Make the front of a benchtop gas chromatograph, with display, keys and lid buttons for a user looking down on it; 1,500 a year. Points are x/z from centre plane and bench, y from the seam with the side panels (outer faces x ±141.5, z 16 to 365): a bulkhead at y 3 takes 3.5 mm screws at ±120/300, ±120/160 and ±105/26, and a 184×76 board at y -22, with 2.9 mm screws at ±58/330, ±68/271 and 0/266, carries a display behind a 93×29 lens at 0/314, 5×3 lamps at ±25/279.5 and switches for 7.8 mm keys at -72/314, 72/321 and 79/307, 13 mm keys at ±84.5/289 and an 18×9.5 key at 0/279, their flanges' fronts at y -28.5. Two 16 mm buttons on 4 mm stems slide along x at y -16, z 334.5 under 20 N, their stems held from behind by slotted stops on the bulkhead at x ±132, the lid's hooks drop in from above, and it must not feed a fire.

Keys, board, lens and buttons all have to line up with each other. One injection moulding in flame-retardant PC-ABS does that, and at 1,500 a year the tool pays because guides, bosses and forks come with it. Walls are 3 mm, with 0.5° of draft a side. The top is open for the lid's hooks.

The display and keys sit on a console that bulges forward and leans back 15° toward the user's eyes. A 1.5 mm bezel frames the lens, which rests on a 2 mm ledge round its window.

Each key slides in a tube with 0.25 mm of clearance a side. The tube ends 0.35 mm ahead of the key's flange, so it can't hold the key pressed.

A fork at x 112 guides each button's stem, so that an off-centre push doesn't swing it up, down or forward. The fork is open behind, to let the stem in; there the bulkhead's slotted stop holds it.

Six bosses reach back to the bulkhead. Their holes are 4.4 mm wide for 21 mm, then 2.9 mm, so the screws bite only near their tips.

The model, in CadQuery:

```python
"""Fascia."""

from math import cos, radians, sin, tan
import cadquery as cq

SIDES = (1, -1)
HALF = 141.5
BOTTOM = 16
TOP = 365
BULKHEAD = 3
WALL, DRAFT, PAST = 3, 1, 20  # PAST: how far a shell's room runs on past an open rim
CORNER_Y, CREASE_X, CREASE_Y, CROWN_Y = -39, 81, -27, -35
CONSOLE_Y, CONSOLE_Z, CONSOLE_TILT, CONSOLE_R, CONSOLE_L = -35.5, 339, 15, 480, 84
WINDOW_Z, LENS, BEZEL_H = 314, (93, 29), 1.5
KEY_BOARD_Y = -22
KEY_BACK = -27
KEY_PLAY = 0.35
SMALL_KEY, LARGE_KEY, START_KEY = (7.8, 7.8, 12.5), (13, 13, 17), (18, 9.5, 27.5)  # wide, high, long
KEYS = {SMALL_KEY: [(-72, 314), (72, 321), (79, 307)], LARGE_KEY: [(-84.5, 289), (84.5, 289)], START_KEY: [(0, 279)]}
LAMPS = [(s * 25, 279.5) for s in SIDES]
KEY_BOSSES = [(s * x, z) for x, z in ((58, 330), (68, 271)) for s in SIDES] + [(0, 266)]
FASCIA_BOSSES, FASCIA_FEET = [(s * 120, z) for s in SIDES for z in (300, 160)], [(s * 105, 26) for s in SIDES]
BUTTON_Y = -16
BUTTON_Z = 334.5
BUTTON_D = 16


def outline(*corners):
    """A sketch from corners (u, v) or (u, v, radius)."""
    wire = cq.Wire.makePolygon([cq.Vector(*c[:2]) for c in corners], close=True)
    for u, v, *radius in corners:
        if radius:
            corner = min(wire.Vertices(), key=lambda p: (p.Center() - cq.Vector(u, v)).Length)
            wire = wire.fillet2D(radius[0], [corner])
    return cq.Sketch().face(wire)


def front_body(wall, low, high):
    """Two wings and a crown in plan, set in by wall, and running on behind the seam."""
    lean = -CORNER_Y * tan(radians(DRAFT / 2))
    plan = (
        cq.Workplane("XY", origin=(0, 0, low))
        .moveTo(-CREASE_X, CREASE_Y)
        .threePointArc((0, CROWN_Y), (CREASE_X, CREASE_Y))
        .lineTo(HALF - lean, CORNER_Y - 1)
        .lineTo(HALF + lean, -CORNER_Y)
        .lineTo(-HALF - lean, -CORNER_Y)
        .lineTo(-HALF + lean, CORNER_Y - 1)
        .close()
    )
    if wall:
        plan = plan.offset2D(-wall, "intersection")
    return plan.extrude(high - low).edges("|Z").edges("<Y").fillet(5 - wall)


def drafted(low, high):
    """The slice between two heights at the seam, which narrows toward the front."""
    lean = 70 * tan(radians(DRAFT / 2))
    profile = outline((0, low), (0, high), (-70, high - lean), (-70, low + lean))
    return cq.Workplane("YZ").placeSketch(profile).extrude(HALF + 5, both=True)


def console(profile):
    """A side profile (y, z) swung about the console's leaning axis."""
    lean = radians(CONSOLE_TILT)
    start = (CONSOLE_Y + CONSOLE_R * cos(lean), CONSOLE_Z - CONSOLE_R * sin(lean))
    end = (start[0] + sin(lean), start[1] + cos(lean))
    return cq.Workplane("YZ").placeSketch(profile).revolve(32.4, start, end).rotate((0, *start), (0, *end), -16.2)


def on_console(down, out=0):
    """(y, z) so far down the console's middle line, and so far proud of it."""
    lean = radians(CONSOLE_TILT)
    return CONSOLE_Y - down * sin(lean) - out * cos(lean), CONSOLE_Z - down * cos(lean) + out * sin(lean)


def console_skin(front_view, low=0):
    """What lies on the console within an outline, as thick as the bezel."""
    skin = console(outline(on_console(0, low), on_console(60, low), on_console(60, BEZEL_H), on_console(0, BEZEL_H)))
    return skin.intersect(cq.Workplane("XZ").placeSketch(front_view).extrude(70))


def pane(more):
    return cq.Sketch().rect(LENS[0] + more, LENS[1] + more).vertices().fillet(1)


def fascia_body(wall, past=0):
    scoop_low, scoop_high = cq.Vector(0, CROWN_Y - 30.3, 178), cq.Vector(0, CROWN_Y - 84.5, 262)
    scoop = cq.Solid.makeLoft(
        [cq.Wire.makeCircle(r + wall, p, cq.Vector(0, 0, 1)) for r, p in ((30, scoop_low), (89, scoop_high))]
    )
    arch = cq.Solid.makeCone(
        49 + wall / 3,
        76 + wall / 3,
        16,
        cq.Vector(0, CREASE_Y + 2 + wall, BOTTOM),
        cq.Vector(0, -cos(radians(8)), -sin(radians(8))),
    )
    profile = outline(
        (-15, CONSOLE_Z + 12 - wall),
        (*on_console(wall / 2, -wall), 4),
        (*on_console(CONSOLE_L - wall, -wall), 10 - wall),
        (-15, 245 + wall),
    )
    return front_body(wall, BOTTOM - past, TOP + past).cut(scoop).cut(arch).union(console(profile))


def stadium(wide, high):
    if wide == high:
        return cq.Sketch().circle(wide / 2)
    return cq.Sketch().slot(wide - high, high)


def forward(y, place, shape, length, taper=DRAFT / 2):
    """A shape at (x, z) drawn toward the front from y."""
    return cq.Workplane("XZ", origin=(place[0], y, place[1])).placeSketch(shape).extrude(length, taper=taper)


def fascia_openings():
    """Key holes, lamp holes and the display's window."""
    holes = [forward(KEY_BACK, p, stadium(w + 0.5, h + 0.5), 32) for (w, h, _), places in KEYS.items() for p in places]
    holes += [forward(-44, p, cq.Sketch().rect(5.3, 3.3), 12) for p in LAMPS]
    return holes + [forward(-30, (0, WINDOW_Z), pane(-4), 24)]


def bosses(part, y, points, d, screw, free, skin):
    """Bosses from y to the front wall. The core pin is stepped: the tapping screw passes freely for a way, then bites."""
    for p in points:
        part = part.union(forward(y, p, stadium(d, d), 60, -DRAFT / 2).intersect(skin[0]))
        part = part.cut(forward(y - free, p, stadium(0.82 * screw, 0.82 * screw), 30).intersect(skin[1]))
        if free:
            part = part.cut(forward(y, p, stadium(screw + 0.9, screw + 0.9), free))
    return part


room, half_wall = fascia_body(WALL, PAST), fascia_body(WALL / 2)
part = fascia_body(0).intersect(drafted(BOTTOM, TOP)).cut(room)

bezel = console_skin(outline((-67, 293.5, 2), (67, 293.5, 2), (58, 335, 2), (-58, 335, 2)), -1)
part = part.union(bezel.cut(forward(0, (0, WINDOW_Z), pane(0), 70, taper=0)))

for (wide, high, _), places in KEYS.items():  # guide tubes
    for p in places:
        tube = forward(KEY_BACK - 1.5 - KEY_PLAY, p, stadium(wide + 3.6, high + 3.6), 32, -DRAFT / 2)
        part = part.union(tube.intersect(half_wall))

for s in SIDES:  # forks for the buttons' stems
    spread = 2 * 32 * tan(radians(DRAFT / 2))
    fork = (
        cq.Workplane("XZ", origin=(s * 112, BUTTON_Y + 7, BUTTON_Z))
        .rect(1.8, 13)
        .workplane(offset=32)
        .rect(1.8 + spread, 13 + spread)
        .loft(ruled=True)
    )
    slot = outline(
        (BUTTON_Y + 8, BUTTON_Z - 2.5),
        (BUTTON_Y + 8, BUTTON_Z + 2.5),
        (BUTTON_Y - 2.3, BUTTON_Z + 2.3, 2),
        (BUTTON_Y - 2.3, BUTTON_Z - 2.3, 2),
    )
    part = (
        part.union(fork.intersect(half_wall))
        .cut(cq.Workplane("YZ", origin=(s * 112, 0, 0)).placeSketch(slot).extrude(3, both=True))
        .cut(cq.Workplane("YZ", origin=(s * 135, BUTTON_Y, BUTTON_Z)).circle((BUTTON_D + 0.5) / 2).extrude(s * 10))
    )

part = bosses(part, BULKHEAD, FASCIA_BOSSES + FASCIA_FEET, 7, 3.5, 21, (half_wall, room))
part = bosses(part, KEY_BOARD_Y, KEY_BOSSES[:2], 6, 2.9, 0, (half_wall, room))
part = bosses(part, KEY_BOARD_Y, KEY_BOSSES[2:], 6.4, 2.9, 13, (half_wall, room))

# land for the gate
part = part.union(
    cq.Workplane("XY", origin=(0, CREASE_Y + 2, BOTTOM)).box(8, WALL, 0.5, centered=(True, False, False))
)

for opening in fascia_openings():
    part = part.cut(opening)

result = part
```
